- Clear outer skin of a fume extractor's control panel: it keeps fume and cleaning cloths off display, lamp and keys, and the keys are pressed through it.
- It lies on a grey adhesive layer, 228 x 150 mm with 6 mm corners. Datum: the centre of that layer's outer face.
- Openings in the layer: window 86 x 35 at (0, 7); lamp 5.5 across at (23, -20); four key holes 16 across at x ±11.5 and ±34.5, y -38.
- Key caps: 13 across, crowned to a radius of 25, tops 0.35 above the datum face. Each needs 2.5 N and moves 0.3.
- At rest nothing may press on a key. A gloved finger should feel the click, at under 5 N in all.
- The adhesive can be left off where that helps.
- 3,000 a year.

The caps stand 0.35 mm proud, so a flat film would press on them. I emboss a shallow dome over each key, 20 mm across and 0.5 mm high, which leaves 0.15 mm of air above the cap. A finger flattens the dome instead of stretching the film; the stroke is 0.15 + 0.3 = 0.45 mm. I expect the film to add a little over 1 N to the switch's 2.5, to be measured on samples.

The domes are wider than the 16 mm holes, because a wider dome is softer. At a pitch of 23 mm, 3 mm of flat film remains between them. The adhesive stays off the whole of each dome, so that its edge can move, and off the window, so that it stays clear.

The film is polycarbonate, 0.254 mm thick, without any opening. It is embossed hot over a plate and then routed to the outline of the layer below.

The part in OpenSCAD (millimetres):

```openscad
// Face film. Closes the panel over display, lamp and keys; the keys are pressed through its domes.

$fn = 96;

OVERLAY = [228, 150];
OVERLAY_R = 6;
OVERLAY_Z = 377;
FILM = 0.254;
KEY_PITCH = 23;
KEY_Z = 339;
EMBOSS = 0.5;
EMBOSS_D = 20;
EMBOSS_R = (pow(EMBOSS_D / 2, 2) + pow(EMBOSS, 2)) / (2 * EMBOSS);
KEYS = [for (k = [0:3]) [(k - 1.5) * KEY_PITCH, KEY_Z]];

eps = 0.01;
ARC_STEPS = 32;

// A spherical cap around the axis, from the height bottom up to its crown.
module dome(r, bottom) {
    centre = EMBOSS - EMBOSS_R;
    rim = acos((bottom - centre) / r);
    rotate_extrude()
        polygon(concat(
            [[0, bottom]],
            [for (i = [ARC_STEPS:-1:1])
                let (a = rim * i / ARC_STEPS)
                [r * sin(a), centre + r * cos(a)]],
            [[0, centre + r]]
        ));
}

// The hollows under the film's embossed keys, or with its thickness their outsides.
module key_domes(thicker = 0, bottom = -eps) {
    for (key = KEYS)
        translate([key[0], key[1] - OVERLAY_Z, 0])
            dome(EMBOSS_R + thicker, bottom);
}

difference() {
    union() {
        linear_extrude(FILM)
            offset(r = OVERLAY_R)
                square([OVERLAY[0] - 2 * OVERLAY_R, OVERLAY[1] - 2 * OVERLAY_R], center = true);
        key_domes(FILM, bottom = FILM / 2);
    }
    key_domes();
}
```
